Two of these parts, one for each end, stiffen the rim of a delivery robot's aluminium floor plate, which is 2.5 mm thick, 700 × 750 mm with 110 mm corners, and back the rubber sensing strip that feels a collision. From the plate's underside the strip's 14 mm high back reaches from −6.5 to +7.5 mm, and the floor of a plastic trim that is glued on below lies at −19.6; there are 6 mm at most between the plate's rim and the strip. The strips' 2.5 mm leads come in at the middle of each 750 mm side, and people lift the robot here with 400 N at mid-end, between hangers 356 mm apart; 200 a year.

A plain upright strip does all the jobs: the sensing strip gets a flat back, the trim a wall to be glued to, and the thin plate an edge that resists lifting. I use 5052 like the plate, so that it can be welded on and coated with it.

The height runs from the trim's floor to the strip's top, 27.1 mm. At 4 mm thick the section has 4 × 27.1² / 6 = 490 mm³. Lifting gives 400 × 356 / 4 = 35.6 N·m and so 73 MPa, before the plate helps. Welding softens the metal for some 20 mm around, so nearly the whole height counts as soft 5052, which yields at 65 MPa: the strip alone would not do. With 40 mm of the plate's width as its flange, the section has 9,460 mm⁴ about a line 17.05 mm above its lower edge. That leaves 35,600 × 17.05 / 9,460 = 64 MPa at the lower edge and 38 MPa at the upper one. It holds, with little to spare; the lower edge lies 20 mm from the weld, where the softening fades.

The blank is about 1,354 mm long, cut by laser and rolled at two corners to 110 mm inside, so it lies against the rim all along. Each end stops 4 mm short of the side's middle. The 8 mm gap between the two parts lets the leads in.

The part in CadQuery (millimetres):

```python
"""Bumper rib. It stands on z = 0, the trim's floor, 19.6 below the plate's underside; EDGE_Z, EDGE_TOP, LOWER_TRIM_Z and RIB_Z count from the ground."""

import cadquery as cq

BODY_W, BODY_R = 660, 90
BODY_L = 710
WALL = 2.4  # ABS sheet after forming


def outline(off):
    """Width, length and corner radius of the body's plan, grown by off."""
    return (BODY_W + 2 * off, BODY_L + 2 * off, BODY_R + off)


BUMPER = 33
EDGE_Z = 200
EDGE_H = 14
RIB_OUT, RIB_T, RIB_END = 24, 4, 4  # round the base plate's rim, behind the edge
EDGE_TOP = EDGE_Z + EDGE_H / 2
LOWER_TRIM_Z = EDGE_TOP - EDGE_H - 0.5
LOWER_TRIM = [(*outline(BUMPER), 0), (*outline(BUMPER - 0.3), 4), (*outline(29), 15)]
RIB_Z = LOWER_TRIM_Z - LOWER_TRIM[-1][3] + WALL


def plate(off):
    """The body's plan, grown by off, as high as the rib."""
    w, l, r = outline(off)
    return cq.Workplane("XY").rect(w, l).extrude(EDGE_TOP - RIB_Z).edges("|Z").fillet(r)


half = (
    cq.Workplane("XZ", origin=(0, -RIB_END, 0))
    .rect(2 * BODY_W, 2 * BODY_L)
    .extrude(BODY_L)
)

result = plate(RIB_OUT).cut(plate(RIB_OUT - RIB_T)).intersect(half)
```
